A 50 mm tow ball has to stand out from the nose of a tracked robot, and this bracket carries it. Its datum is the front face of an upright steel plate, 140 × 54 mm, from which it never has to come off; two bolt heads on that plate leave 83 mm of width between them. The ball's axis is upright, 58 mm ahead of the datum, and its centre is 49 mm above the seat of its 36 mm collar. Its M16 shank reaches 32 mm below that seat and takes a lock nut with a 34.5 mm flange. The trailer pulls forwards on the ball with 3 kN, in mud and wet. The yearly need is 1,000.

The ball's pull, 49 mm above the seat, becomes a bending moment along the whole bracket, so depth counts. A channel open downwards gives that depth from one folded blank, lets mud fall out and leaves the nut within reach.

It is S355, 6 mm thick, 66 mm wide and 38 mm deep. The moment is 3 kN × 61 mm = 184 N m about the section's centre, which gives about 45 MPa at the lower edges.

The inside bend radius is 8 mm. That leaves a 38 mm flat on both faces of the web, enough for the 36 mm collar above and the 34.5 mm nut flange below. The legs reach 6 mm below the shank's end and guard its thread. The web runs 24 mm past the ball's axis, so the whole collar is supported. The 16.5 mm hole is laser cut before folding.

CAD program (FreeCAD, mm):

```python
"""Hitch channel. The origin is on the ball's axis at the collar's seat, z up; the plate's front face is at y = 58, and forwards is -y."""

import FreeCAD as App
import Part
from FreeCAD import Vector

CLEAR = {3: 3.2, 4: 4.5, 5: 5.5, 6: 6.6, 8: 9, 10: 11, 12: 13, 16: 16.5, 20: 20.5}  # holes for screws
NOSE_Y = -680
BALL_Y = -746
HITCH_PLATE = (140, 54, 8)
CHANNEL_W = 66
CHANNEL_H = 38
CHANNEL_T = 6
CHANNEL_R = 8
CHANNEL_NOSE = 24


def rounded_block(x, top, r):
    """Block along the channel, from -x to x and up to top, with its two long upper edges rounded."""
    block = Part.makeBox(2 * x, back + CHANNEL_NOSE, top + CHANNEL_H, Vector(-x, -CHANNEL_NOSE, -CHANNEL_H))
    edges = [e for e in block.Edges if e.CenterOfMass.z > top - 0.01 and abs(e.CenterOfMass.x) > x - 0.01]
    return block.makeFillet(r, edges)


x, back = CHANNEL_W / 2, NOSE_Y - HITCH_PLATE[2] - BALL_Y
outside = rounded_block(x, 0, CHANNEL_R + CHANNEL_T)
inside = rounded_block(x - CHANNEL_T, -CHANNEL_T, CHANNEL_R)
channel = outside.cut(inside)
channel = channel.cut(Part.makeCylinder(CLEAR[16] / 2, CHANNEL_T + 2, Vector(0, 0, -CHANNEL_T - 1)))

result = channel
Part.show(result)
```
